An upright guard for the left front corner of a wet polishing chamber. It keeps spray off the corner post and the space behind it, and sheds water into the basin.

Datum: the post's centre; "in" is toward the machine's middle; heights from the basin's rim.

- Post: steel, 50.8 mm square; it carries the part.
- Window frame: rear face 65 mm in front; solid from 76 to 112 mm in.
- Rising splash shield with its guide: keeps everything from 45 mm in, and from 17 mm in front rearward.
- Side liner: face 34 mm outward, starting 26 mm behind; its sloping foot, up to 13 mm high, leads into the basin.
- Front flashing: from the window frame to 21 mm in front, starting 36 mm in. Behind it the basin is open from 36 mm in.
- Lintel: underside at 496 mm.
- Slurry, pH 2 to 11; only light hoses and a thin cable to carry.
- 30 a year.

Spray has to be stopped on two sides of the post, so one sheet is folded round it in three legs. It is 1.9 mm stainless 304, laser cut and bent, then welded to the post.

The front leg runs 2.5 mm behind the window frame and laps it by 12 mm. The middle leg stands 40 mm in: 3 mm clear of the shield's guide, and 4 mm inside the edge of basin and flashing, so it drips into them. The rear leg lies on the post's rear face and ends 1 mm short of the liner.

That leg alone would stand 25 to 27 mm behind the post's centre, right over the front edge of the liner's foot, and drip partly beside it. Its lowest 14 mm therefore kick 8 mm rearward, over the foot, from 26 mm in outward. The 12 mm strip between the kick's slit and the bend hangs straight, and with a level edge it would drip partly beside the foot from 28 to 36 mm in, on the basin's rim. Its lower edge is therefore slanted, 12 mm higher at the slit than at the bend, so that its water runs to the bend and falls into the basin, at least 38 mm in.

The sheet stands from 23 to 488 mm, clear of the flashings below and 8 mm under the lintel.

CAD program (CadQuery, mm):

```python
"""Left baffle.

The origin is on the floor at the machine's middle, with x to the right, y to the rear and z up.
The post's centre is at x = -562, y = -470, and the basin's rim at z = 1100.
"""

import math
import cadquery as cq

SKIN = 1.9
RELIEF = 2
POST = 50.8
POST_Y = 470
BAFFLE_XS, BAFFLE_Y, BAFFLE_ZS, BAFFLE_KICK = (474, 522, 595), -532.5, (1123, 1588), (8, 14)
BAFFLE_SLANT = 12  # rise of the lower edge from the bend to the kick's slit

Near = cq.selectors.NearestToPointSelector


def corner_baffle():
    """It keeps the spray from the post and the corner behind it, and drips on the flashings."""
    (tip, web, wall), (foot, top), (out, rise), back = BAFFLE_XS, BAFFLE_ZS, BAFFLE_KICK, POST / 2 - POST_Y
    middle = (foot + top) / 2
    sheet = (
        cq.Workplane("XY", origin=(0, 0, foot))
        .polyline([
            (tip, BAFFLE_Y),
            (web, BAFFLE_Y),
            (web, back),
            (wall, back),
            (wall, back + SKIN),
            (web - SKIN, back + SKIN),
            (web - SKIN, BAFFLE_Y + SKIN),
            (tip, BAFFLE_Y + SKIN),
        ])
        .close()
        .extrude(top - foot)
        .edges(Near((web, BAFFLE_Y, middle)) + Near((web - SKIN, back + SKIN, middle)))
        .fillet(2 * SKIN)
        .edges(Near((web - SKIN, BAFFLE_Y + SKIN, middle)) + Near((web, back, middle)))
        .fillet(SKIN)
    )
    notch = (  # its slanted side leads the water to the bend, and so into the basin
        cq.Workplane("XZ", origin=(0, back + SKIN, 0))
        .polyline([
            (web + RELIEF, foot),
            (web + 12, foot + BAFFLE_SLANT),
            (web + 12, foot + rise + 5),
            (wall, foot + rise + 5),
            (wall, foot),
        ])
        .close()
        .extrude(SKIN)
    )

    start = web + 12 + RELIEF
    middle = (start + wall) / 2
    turn = math.atan2(out, rise)
    bend = foot + rise + SKIN * math.tan(turn / 2)
    kick = (
        cq.Workplane("YZ", origin=(start, 0, 0))
        .polyline([
            (back, foot + rise + 5),
            (back, foot + rise),
            (back + out, foot),
            (back + out + SKIN * math.cos(turn), foot + SKIN * math.sin(turn)),
            (back + SKIN, bend),
            (back + SKIN, foot + rise + 5),
        ])
        .close()
        .extrude(wall - start)
        .edges(Near((middle, back, foot + rise)))
        .fillet(2 * SKIN)
        .edges(Near((middle, back + SKIN, bend)))
        .fillet(SKIN)
    )
    return sheet.cut(notch).union(kick)


result = corner_baffle().mirror("YZ")
```
